Behind the driver's legs, a floor cleaner has a shallow suction box between its dirty-water tank and its vacuum motor. The box is a folded channel of 3 mm stainless sheet with both ends still open. Design the piece that closes an end.

Datum is the back face of the 8 mm mounting flange that runs round the channel's open side. From there the channel is 80 mm deep. It is 180 mm high outside, and its two rear bends have an outer radius of 7 mm. The inside is damp, with traces of detergent, and can fall 24 kPa below the outside air. The joint must be airtight along the channel and the flange. Two per box, 240 a year.

Suction is the only load. Over the 80 mm span a 3 mm plate held at its edges sees about 0.5 × 0.024 × 80² / 3² = 9 MPa, so strength doesn't set the thickness. I keep 3 mm because it matches the channel, and equal sheets take the weld's heat alike and distort less.

The material is stainless 304, as damp air would rust a painted seam from within. The plate is cut by laser, TIG-welded and passivated.

It measures 80 × 180 mm and lies against the channel's end, not inside it. The seam can then be welded from outside, and the plate needs no close fit. The two rear corners have a 7 mm radius, so its edge follows the channel's bends all the way round. The front corners are square, to meet the flange without a gap.

The part in CadQuery (millimetres):

```python
"""Vacuum box end."""

import cadquery as cq

PANEL = 3
VAC_H = 180
VAC_DEEP = 80

result = (
    cq.Workplane("YZ")
    .center(VAC_DEEP / 2, 0)
    .rect(VAC_DEEP, VAC_H)
    .extrude(PANEL / 2, both=True)
    .edges("|X and >Y")
    .fillet(7)
)
```
